- Leads one pump's water out through the lid of a pool robot, as a jet leaning 45° up and to the rear.
- Datum: centre of the sloping seat on the lid; plus x is forward, plus z up.
- Lid: the seat rises forward at 25°. It is a raised round flat, 78 mm across, with no rim. The opening in it is 64 mm wide and, along the slope, 74 mm long.
- Liner under the lid: a level face at z = -51, with a pump port 55 mm across, centred at x = 59.
- Flow: 17 m³/h, at no more than about 2 m/s so that little pressure is lost.
- As the robot sinks, air gathers in the space under the lid around the nozzle, highest just ahead of the seat. It must get out by itself.
- Pool water and full sun.
- 3,000 a year. It is never taken off again.

17 m³/h at under 2 m/s needs a bore of about 57 mm, which gives 1.85 m/s. I use a straight tube on the 45° line of the jet. It is cut level at the foot to stand on the liner, where its slanted opening, about 80 mm long, covers nearly the whole port. At the top it is cut to the seat's 25°.

An oval flange, 76 x 70 mm and 1.6 mm thick, lies on the lid's raised flat and hides the joint. It covers the opening by only 0.8 mm at each end and no rim centres it, so it must be centred on the flat before the cement sets. Since the nozzle is never removed, I cement it in and save screws.

The wall is about 2.5 mm. Bore and outside both taper towards the foot, so the tube draws from a mould parted under the flange. ASA suits the sun and bonds well.

For the trapped air I drill one 4.5 mm hole through the tube's upper side, close under the lid's highest point. Air passes into the nozzle there and leaves with the water.

CAD program (build123d, mm):

```python
"""Rear nozzle.

z runs up the jet's axis, and x down to the rear. The origin lies on that axis, 2.5 below the brief's datum.
OUTLETS and PLENUM_Z are in the robot's own frame, with z up from the underside of its tracks.
"""

import math
from build123d import *

DRAFT = 0.6
OUTLETS = {"front": (1, 85, 328.5, 18), "rear": (-1, -100, 344, 25)}  # way, x, z, slope of the seat
NOZZLE_D, NOZZLE_BORE, NOZZLE_RIM, NOZZLE_LEAN, NOZZLE_DROP = 62, 57, 76, 45, 2.5
PLENUM_Z = 293
NOZZLE_BLEED_Z = -16
BLEED_D = 4.5


def tan(angle):
    return math.tan(math.radians(angle))


def outline(points, grow=0, z=0):
    """A closed polygon through (x, y) or (x, y, corner radius), grown outward by grow."""
    if sum(a[0] * b[1] - a[1] * b[0] for a, b in zip(points, points[1:] + points[:1])) < 0:
        points = points[::-1]
    spots, edges, ends = [Vector(p[0], p[1], z) for p in points], [], []
    for k, p in enumerate(spots):
        a, b = (p - spots[k - 1]).normalized(), (spots[(k + 1) % len(spots)] - p).normalized()
        turn = math.atan2(a.cross(b).Z, a.dot(b))
        out = (a + b).normalized().cross(Vector(0, 0, 1))
        p += out * grow / math.cos(turn / 2)
        r = max(points[k][2] + grow * math.copysign(1, turn), 0.3) if points[k][2:] and points[k][2] else 0
        reach = r * abs(math.tan(turn / 2))
        ends.append((p - a * reach, p - out * math.copysign(r / math.cos(turn / 2) - r, turn) if r else None, p + b * reach))
    for corner, following in zip(ends, ends[1:] + ends[:1]):
        if corner[1] is not None:
            edges.append(Edge.make_three_point_arc(*corner))
        edges.append(Edge.make_line(corner[2], following[0]))
    return Wire(edges)


def turned(points, at=(0, 0)):
    """A profile (r, z) turned about an upright axis."""
    return Solid.revolve(Plane.XZ * Face(outline(points)), 360, Axis.Z).moved(Location((*at, 0)))


def peg(d, z0, z1, at=(0, 0), draft=DRAFT):
    """A round boss or core pin, d across at its root z0."""
    return turned([(0, z0), (d / 2, z0), (d / 2 - abs(z1 - z0) * tan(draft), z1), (0, z1)], at)


def bore(d, z0, z1, at=(0, 0)):
    return peg(d, z0, z1, at, 0)


def cut(*tools):
    for tool in tools:
        add(tool, mode=Mode.SUBTRACT)


def nozzle_faces(name):
    """Where the flange's underside and the foot lie, seen from the nozzle's axis."""
    _, _, z, slope = OUTLETS[name]
    upright = Rot(0, -NOZZLE_LEAN, 0) * Pos(0, 0, NOZZLE_DROP)
    return upright * Rot(0, slope, 0), upright * Pos(0, 0, PLENUM_Z - z)


def nozzle(name):
    seat, foot = nozzle_faces(name)
    with BuildPart() as part:
        add(peg(NOZZLE_D + 0.6, 30, -115))
        with BuildSketch(Plane(seat)):
            Ellipse(NOZZLE_RIM / 2, NOZZLE_RIM / 2 - 3)
        extrude(amount=2, dir=(0, 0, 1))
        cut(seat * bore(200, 1.6, 80), foot * bore(400, -120, 0), peg(NOZZLE_BORE + 0.6, 31, -116))
    return part.part


with BuildPart() as part:
    add(nozzle("rear"))
    with BuildSketch(Plane.YZ):
        with Locations((0, NOZZLE_BLEED_Z)):
            Circle(BLEED_D / 2)
    extrude(amount=-NOZZLE_RIM / 2, mode=Mode.SUBTRACT)

result = part.part
```
